A spring-applied brake in a servo motor needs the fixed half of its magnet. It holds coil and springs, and pulls back a steel armature against 48 N across a 0.12 mm gap.

Datum: the flat seat at the bottom of a 33 mm housing bore, measured forward.
- Three M2 screws come from behind, on a 28 mm circle at 90°, 210° and 330°.
- The armature's near face is at 14.62 with the brake closed.
- Three M2 screws from the front, on the same circle at 30°, 150° and 270°, clamp the rest of the brake.
- Six springs, 3 mm across, give 8 N each at 7.12 mm long.
- The coil is 16.6 by 22.4 mm across and 11.1 mm long. It is potted in, with a connector 5.9 mm wide and 4.5 mm deep at 90°.
- A 7.8 mm shaft turns through the middle.

Quantity: 6,000 a year.

The part is a magnetic circuit first, so it is turned from soft mild steel, 32.9 mm across and 14.5 mm long. Pockets and threads follow on the mill.

An annular pocket, 16 to 23 mm across and 12 mm deep, takes the coil with room for potting. With the 9 mm bore it leaves an inner pole of 137 mm². A pull of 48 N needs about 0.8 T there. The 2.5 mm back offers π × 16 × 2.5 = 126 mm² to the same flux, so it is no bottleneck.

Six spring pockets, 3.2 mm across and 7 mm deep, lie in the outer pole, two beside each front screw. They leave about 0.9 mm of wall to the coil. A pocket depth of 7 mm plus the gap gives the springs their 7.12 mm.

Front and rear threads are at different angles, so the holes never meet. A slot 6.1 mm wide and 4.8 mm deep seats the connector, with 3 mm of steel left above the screw hole behind it.

CAD program (FreeCAD, mm):

```python
"""Brake yoke."""

import FreeCAD as App
import Part
from FreeCAD import Vector
from math import cos, radians, sin, tan

EDGE = 0.3
TAP_DRILL = {2: 1.6, 2.5: 2.05, 3: 2.5}
BRAKE_HEADER = (5.9, 4.5, 6)
YOKE_D, YOKE_L, YOKE_BORE_D = 32.9, 14.5, 9
COIL_POCKET_ID = 16
COIL_POCKET_OD = 23
COIL_POCKET_DEPTH = 12
POTTING_T = 0.3
BRAKE_PCD, BRAKE_SCREW_ANGLES, BRAKE_MOUNT_ANGLES = 28, (30, 150, 270), (90, 210, 330)
SPRING_ANGLES = [a + side * 30 for a in BRAKE_SCREW_ANGLES for side in (-1, 1)]
SPRING_POCKET_D = 3.2
SPRING_POCKET_DEPTH = 7
LEAD_SLOT_W, LEAD_SLOT_DEPTH = BRAKE_HEADER[0] + 0.2, BRAKE_HEADER[1] + POTTING_T  # the coil's header is potted in here
YOKE_TAP, YOKE_DRILL = 5.4, 6.4


def polar(radius, angle):
    return radius * cos(radians(angle)), radius * sin(radians(angle))


def circle_of(radius, angles):
    return [polar(radius, a) for a in angles]


def blind_hole(size, tapped, drilled):
    """A tapped blind hole that runs from z = 0 toward -z and ends in the drill's point."""
    r = TAP_DRILL[size] / 2
    down = Vector(0, 0, -1)
    thread = Part.makeCylinder(size / 2, tapped + 1, Vector(0, 0, 1), down)
    drill = Part.makeCylinder(r, drilled - tapped, Vector(0, 0, -tapped), down)
    point = Part.makeCone(r, 0, r / tan(radians(70)), Vector(0, 0, -drilled), down)
    return thread.multiFuse([drill, point]).removeSplitter()


def from_behind(spots, station):
    """Places on a face that looks to the rear, with z pointing out of it."""
    return [App.Placement(Vector(x, y, station), App.Rotation(Vector(1, 0, 0), 180)) for x, y in spots]


yoke = Part.makeCylinder(YOKE_D / 2, YOKE_L).cut(Part.makeCylinder(YOKE_BORE_D / 2, YOKE_L))
yoke = yoke.makeChamfer(EDGE, [e for e in yoke.Edges if isinstance(e.Curve, Part.Circle)])

pocket_floor = Vector(0, 0, YOKE_L - COIL_POCKET_DEPTH)
coil_pocket = Part.makeCylinder(COIL_POCKET_OD / 2, COIL_POCKET_DEPTH, pocket_floor).cut(
    Part.makeCylinder(COIL_POCKET_ID / 2, COIL_POCKET_DEPTH, pocket_floor)
)
yoke = yoke.cut(coil_pocket)

for x, y in circle_of(BRAKE_PCD / 2, SPRING_ANGLES):
    yoke = yoke.cut(Part.makeCylinder(SPRING_POCKET_D / 2, SPRING_POCKET_DEPTH, Vector(x, y, YOKE_L - SPRING_POCKET_DEPTH)))

tapped_hole = blind_hole(2, YOKE_TAP, YOKE_DRILL)
for x, y in circle_of(BRAKE_PCD / 2, BRAKE_SCREW_ANGLES):
    yoke = yoke.cut(tapped_hole.translated(Vector(x, y, YOKE_L)))

# the seat of the coil's header
yoke = yoke.cut(
    Part.makeBox(LEAD_SLOT_W, 8, LEAD_SLOT_DEPTH, Vector(-LEAD_SLOT_W / 2, BRAKE_PCD / 2 - 4, YOKE_L - LEAD_SLOT_DEPTH))
)

for place in from_behind(circle_of(BRAKE_PCD / 2, BRAKE_MOUNT_ANGLES), 0):
    yoke = yoke.cut(tapped_hole.transformed(place.toMatrix()))

result = yoke.removeSplitter()
Part.show(result)
```
